You have the middle length of a drone's left outer wing, 60 a year. Datum: the panel's root, x outward, y aft from the leading edge there, z up from the flat underside.

- It runs from x 368 to 736. The leading edge goes from y 21 to 83, the trailing edge stays at y 308, and the section is 12 % thick.
- The inner length ends in a 10 mm lip that enters this one. The tip length needs the same support at x 736.
- A 28 mm carbon tube on y 125, z 16 comes from the root and ends at x 509. A 12 mm tube on y 185, z 10 starts at x 376 and runs on into the tip.
- The aileron hinges on y 246, z 14, along the whole length. One hinge sits at x 553, with a leaf 24 mm wide, 17 mm long and 1.2 mm thick.

At 4 g the tip brings 22 N·m and 90 N of lift to x 495, which must pass from one tube to the other. Outdoors, up to 45 °C.

The job that shapes this piece is the hand-over between the tubes. The large one can't go on: by x 650 the wing is only 30 mm thick, and the tube would break through the skin. So I join both tubes with two solid webs, 4 mm thick, at x 410 and 495. The moment becomes a pair of forces 85 mm apart, 22/0.085 = 260 N each, and the outer web takes the lift as well, 350 N in all. Over a web about 30 mm high that is 3 MPa of shear. The tubes also lie 60 mm apart fore and aft, which adds a couple of 350 × 0.06 = 21 N·m. The closed skin holds the web against turning, so about half of that, 10.5 N·m, bends it: on 4 × 30²/6 = 600 mm³ that is 18 MPa. PA12 carries both, with about 48 MPa at room temperature and still some 30 MPa at 45 °C.

The 1 mm skin takes the couple of 21 N·m as shear. Ahead of the hinge it encloses about 5300 mm², so that is 21 000/(2 × 5300 × 1) = 2 MPa.

The rest only holds shape: three lighter ribs of 1.2 mm, with windows that save weight and let powder out. Bores have 0.15 mm of room all round, for glue or for sliding.

Printing brings the other features with it: the hinge's block and slot, the rear web 0.4 mm ahead of the hinge line, and a lip 10 mm long and 1.1 mm thick for the tip.

The model, in CadQuery:

```python
"""Left panel middle."""

import math
import cadquery as cq

FAR = 600  # beyond any piece
BOND = 0.15  # glue line
CHORD = 308
SKIN = 1
EDGE_T = 1.4
RIB_T = 1.2
LOAD_RIB_T = 3
PANEL_JOINTS = (0, 368, 736, 1112)  # along the outer panel
LAP = 10
LAP_T = 1.1
WING_ROWS = [  # along the outer panel: leading edge, trailing edge, curl of the tip
    (0, 0, CHORD, 0), (120, 2, CHORD, 0), (240, 9, CHORD, 0), (370, 21, CHORD, 0), (510, 39, CHORD, 0),
    (630, 60, CHORD, 0), (740, 84, CHORD, 0), (820, 106, CHORD, 0), (890, 131, CHORD, 0), (960, 165, 311, 3),
    (1020, 204, 316, 9), (1060, 240, 322, 16), (1090, 279, 329, 23), (1105, 308, 334, 27), (PANEL_JOINTS[-1], 328, 338, 29),
]
HINGE_Y, HINGE_Z, HINGE_TOP = 246, 14, 15
AFT_SLOPE = (HINGE_TOP - EDGE_T) / (CHORD - HINGE_Y)
SPAR_Y = 125
SPAR_Z = 16
SPAR_D = 28
PANEL_SPAR_AT = 9
PANEL_SPAR_L = 500
SLIM_SPAR_D = 12
TIP_SPAR = (376, 185, 10)
AILERON_HINGES = (281, 553, 826)
HINGE_GAP = 0.4
KNUCKLE_D = 6
HINGE_W = 24
LEAF_L = 17
LEAF_T = 1.2


def cos(angle):
    return math.cos(math.radians(angle))


def sin(angle):
    return math.sin(math.radians(angle))


def about(middle, width):
    return middle - width / 2, middle + width / 2


def block(x, y, z):
    """A box between two values on each axis."""
    return cq.Workplane("XY", origin=(x[0], y[0], z[0])).box(x[1] - x[0], y[1] - y[0], z[1] - z[0], centered=False)


def boss(d, start, length):
    """A round bar along x."""
    return cq.Workplane("YZ", origin=start).circle(d / 2).extrude(length)


def smooth(xs, ys, x):
    """The value at x on a curve that passes through (xs, ys) and never overshoots them."""
    h = [b - a for a, b in zip(xs, xs[1:])]
    rate = [(b - a) / d for a, b, d in zip(ys, ys[1:], h)]
    inner = [
        3 * (g + d) / ((g + 2 * d) / p + (2 * g + d) / q) if p * q > 0 else 0
        for p, q, g, d in zip(rate, rate[1:], h, h[1:])
    ]
    slope = [rate[0], *inner, rate[-1]]
    k = min(sum(v <= x for v in xs), len(h)) - 1
    t = (x - xs[k]) / h[k]
    return (1 + 2 * t) * (1 - t) ** 2 * ys[k] + t * (1 - t) ** 2 * h[k] * slope[k] + t * t * (3 - 2 * t) * ys[k + 1] + t * t * (t - 1) * h[k] * slope[k + 1]


def steps(a, b, step):
    count = max(round((b - a) / step), 3)
    return [a + (b - a) * k / count for k in range(count + 1)]


def wing_shape(s):
    """At s along the outer panel: leading edge, trailing edge, curl, thickness, height of the nose, crest, start of the straight run."""
    front, rear, curl = (smooth([row[0] for row in WING_ROWS], [row[i] for row in WING_ROWS], s) for i in (1, 2, 3))
    chord = rear - front
    return front, rear, curl, 0.118 * chord + 1.2, 0.036 * chord + 0.6, front + 0.31 * chord, rear - min(CHORD - HINGE_Y, 0.351 * chord)


def wing_top(s, y):
    """The height of the upper skin over the underside."""
    front, rear, _, thick, nose, crest, knee = wing_shape(s)
    if y < crest:
        return nose + (thick - nose) * math.sqrt(1 - ((crest - y) / (crest - front)) ** 2)
    t = min((y - crest) / (knee - crest), 1)
    return thick + (EDGE_T + AFT_SLOPE * (rear - max(y, knee)) - thick) * (3 * t * t - 2 * t ** 3) - AFT_SLOPE * (knee - crest) * (t ** 3 - t * t)


def wing_section(s, depth=0):
    """The cambered section, 12 % thick, so far under the skin."""
    front, rear, curl, thick, nose, crest, knee = wing_shape(s)
    tip, flat = front + 2 * depth, front + 0.2 * (rear - front)
    end = rear - (2 * depth + 1 - EDGE_T) / AFT_SLOPE if depth > 0 else rear
    line = [(flat - (flat - tip) * cos(a), nose - (nose - depth) * sin(a)) for a in (90, 66, 46, 29, 14)]
    line += [(crest - (crest - tip) * cos(a), nose + (thick - depth - nose) * sin(a)) for a in (0, 9, 21, 36, 53, 71, 90)]
    line += [(y, wing_top(s, y) - depth) for y in steps(crest, knee, (knee - crest) / 5)[1:]]
    nose_points = [(y, z + curl) for y, z in line]
    ways = [(-math.dist(line[0], line[1]) * 1.05, 0), ((knee - crest) / 5, -AFT_SLOPE * (knee - crest) / 5)]
    return (
        cq.Workplane("YZ", origin=(s, 0, 0))
        .spline(nose_points, tangents=ways, parameters=list(range(len(nose_points))), scale=False)
        .lineTo(end, EDGE_T + AFT_SLOPE * (rear - end) - depth + curl)
        .lineTo(end, depth + curl)
        .close()
        .val()
    )


def tapered_wing(s0, s1, depth=0):
    return cq.Workplane(obj=cq.Solid.makeLoft([wing_section(s, depth) for s in steps(s0, s1, 45)]))


MAIN_SPAR = (SPAR_Y, SPAR_Z, SPAR_D)
OUTER_SPAR = (*TIP_SPAR[1:], SLIM_SPAR_D)


def wing_rib(x, spars):
    """A rib with a row of windows between its spars and a collar round each spar."""
    front, _, curl, *_ = wing_shape(x)
    stops = [front + 12, *(v for y, _, d in spars for v in about(y, d + 8)), HINGE_Y - 12]
    rib = cq.Workplane("YZ", origin=(x, 0, 0)).rect(2 * FAR, FAR / 4)
    for a, b in zip(stops[::2], stops[1::2]):
        count = max(math.ceil((b - a) / 55), 1)
        edges = [a + (b + 4 - a) * k / count for k in range(count + 1)]
        for y0, y1 in zip(edges, edges[1:]):
            high = min(wing_top(x, y0 + 5), wing_top(x, y1 - 8), y1 - y0 + 3) - 9
            if high > 4:
                rib = rib.moveTo((y0 + y1 - 4) / 2, curl + 5.5 + high / 2).slot2D(y1 - y0 - 4, high)
    rib = rib.extrude(RIB_T / 2, both=True)
    for y, _, d in spars:
        rib = rib.union(block(about(x, 6), about(y, d + 4), (-10, 60)))
    return rib


def spar_hole(spar, x0, x1):
    y, z, d = spar
    return boss(d + 2 * BOND, (x0, y, z), x1 - x0)


def lap(end):
    """The lip that sets the next length's incidence and carries its skin."""
    return (
        tapered_wing(end - 1, end + LAP, SKIN + BOND)
        .cut(tapered_wing(end - 2, end + LAP + 1, SKIN + BOND + LAP_T))
        .cut(block(about(end, 60), (HINGE_Y - 6, FAR), (-60, 60)))
    )


def hinge_seat(x):
    """The knuckle's notch and the slot for a leaf."""
    notch = boss(KNUCKLE_D + 0.8, (x - HINGE_W / 2 - 0.5, HINGE_Y, HINGE_Z), HINGE_W + 1)
    slot = block(about(x, HINGE_W + 2 * BOND), (HINGE_Y - LEAF_L - 0.5, HINGE_Y), about(HINGE_Z, LEAF_T + 2 * BOND))
    return notch.union(slot)


def cove_walls(x):
    """The rear web and a block for the hinge."""
    web = block((0, 2 * FAR), (HINGE_Y - HINGE_GAP - RIB_T, FAR), about(HINGE_Z, 60))
    return web.union(block(about(x, HINGE_W + 5), (HINGE_Y - LEAF_L - 3, HINGE_Y), (HINGE_Z - 6, HINGE_Z + 20)))


def make_left_panel_middle():
    start, end = PANEL_JOINTS[1:3]
    hinge = AILERON_HINGES[1]

    inside = cove_walls(hinge)
    for s in (410, 495):  # solid webs hand the tip's moment from one spar to the other
        inside = inside.union(wing_rib(s, [MAIN_SPAR, OUTER_SPAR]))
        inside = inside.union(block(about(s, LOAD_RIB_T + 1), (SPAR_Y, OUTER_SPAR[0]), (-10, 60)))
    for s in (580, 660, end - RIB_T / 2):
        inside = inside.union(wing_rib(s, [OUTER_SPAR]))

    return (
        tapered_wing(start, end)
        .cut(tapered_wing(start - 1, end + 1, SKIN).cut(inside))
        .union(lap(end))
        .cut(spar_hole(MAIN_SPAR, 0, PANEL_SPAR_AT + PANEL_SPAR_L))
        .cut(spar_hole(OUTER_SPAR, TIP_SPAR[0], end + 5))
        .cut(block((0, 2 * FAR), (HINGE_Y - HINGE_GAP, FAR), about(HINGE_Z, 60)))
        .cut(hinge_seat(hinge))
    )


result = make_left_panel_middle()
```
